Air pushes this piston to and fro, and it turns a pinion beside it through half a turn. Two work in each swing unit, so 600 are needed a year.

- Bore: 19 mm, hard-anodised aluminium, which bare steel must not touch. Its ends lie 32.55 mm to each side of the pinion's axis.
- Pinion: module 0.7, 18 teeth, 20 degrees, 14 mm over the tips. Its axis crosses at a right angle, 11.1 mm from the bore's axis.
- Travel: 9.9 mm to each side of the middle, and 0.55 mm more when the end stops are set out. The piston must never reach the bore's ends.
- Air on either end, up to 8 bar, which is 227 N. The space round the pinion carries no pressure.
- Greased for life.

The bore's ends are 65.1 mm apart and the full travel is 20.9 mm. A length of 43.6 mm leaves 0.3 mm at each end.

The teeth sit in the piston's own side, on a pitch line 11.1 − 6.3 = 4.8 mm from its axis. Eleven gaps cover the travel. The toothed flat is 35 mm long, because at full travel the pinion's tips come within a fraction of a millimetre of the full round ends.

42CrMo4 suits teeth that are induction hardened. The piston is turned first, then the flat and the cutter's run-outs are milled and the teeth cut.

The steel is 18.75 mm across, 0.125 mm off the bore all round. At each end one groove, 3.3 mm wide, takes a split PTFE guide ring with the seal outside it. The rings carry the teeth's side push of 227 × tan 20° = 83 N.

CAD program (FreeCAD, mm):

```python
"""Rack piston. Along z; the teeth face +y."""

from math import pi, radians, tan
import FreeCAD as App
import Part
from FreeCAD import Vector

LEAD = 0.3  # lead-in and edge chamfer
BORE_Y = 11.1
MODULE, TEETH, PRESSURE_ANGLE, BACKLASH = 0.7, 18, 20, 0.04
PITCH_R, TOOTH_PITCH = MODULE * TEETH / 2, MODULE * pi
RACK_D, RACK_L, RACK_WAIST_D, RACK_FLAT_L, RACK_GAPS = 18.75, 43.6, 17, 35, 11  # the steel stays 0.1 off the bore
RACK_GROOVE_D, RACK_GROOVE_X, RACK_GROOVE_END = 16.45, 18, 21.3  # each end's groove takes a guide ring, and the seal outside it
RACK_LINE = BORE_Y - PITCH_R
RACK_TEETH_L, RUN_OUT_Y = (RACK_GAPS - 1) * TOOTH_PITCH, RACK_LINE - 1.4 * MODULE  # room under the roots for the cutter at both ends
SIDES = (-1, 1)


def half_section(*corners):
    """The face to revolve about z, from (diameter, z) corners."""
    points = [Vector(0, d / 2, z) for d, z in corners]
    return Part.Face(Part.makePolygon(points + points[:1]))


def groove(d, root, z, width):
    """The corners of a seal groove that starts at z."""
    return [(d, z), (root, z), (root, z + width), (d, z + width)]


head = [(RACK_WAIST_D, RACK_FLAT_L / 2), (RACK_D, RACK_FLAT_L / 2), *groove(RACK_D, RACK_GROOVE_D, RACK_GROOVE_X, RACK_GROOVE_END - RACK_GROOVE_X),
        (RACK_D, RACK_L / 2 - LEAD), (RACK_D - 2 * LEAD, RACK_L / 2), (0, RACK_L / 2)]
section = half_section(*[(d, -z) for d, z in reversed(head)], *head)
piston = section.revolve(Vector(0, 0, 0), Vector(0, 0, 1), 360)

# flat at the tooth tips
piston = piston.cut(Part.makeBox(RACK_D, RACK_D, RACK_FLAT_L, Vector(-RACK_D / 2, RACK_LINE + MODULE, -RACK_FLAT_L / 2)))

run_out_l = (RACK_FLAT_L - RACK_TEETH_L) / 2
for side in SIDES:
    z = side * (RACK_FLAT_L + RACK_TEETH_L) / 4 - run_out_l / 2
    piston = piston.cut(Part.makeBox(RACK_D, RACK_D, run_out_l, Vector(-RACK_D / 2, RUN_OUT_Y, z)))

half, slope = (TOOTH_PITCH / 2 + BACKLASH) / 2, tan(radians(PRESSURE_ANGLE))
# tooth gaps
points = [Vector(-RACK_D, RACK_LINE + h, side * (half + h * slope))
          for h, side in ((-1.25 * MODULE, -1), (1.2 * MODULE, -1), (1.2 * MODULE, 1), (-1.25 * MODULE, 1))]
gap = Part.Face(Part.makePolygon(points + points[:1])).extrude(Vector(2 * RACK_D, 0, 0))
gaps = [gap.translated(Vector(0, 0, (i - (RACK_GAPS - 1) / 2) * TOOTH_PITCH)) for i in range(RACK_GAPS)]
piston = piston.cut(gaps)

result = piston.removeSplitter()
Part.show(result)
```
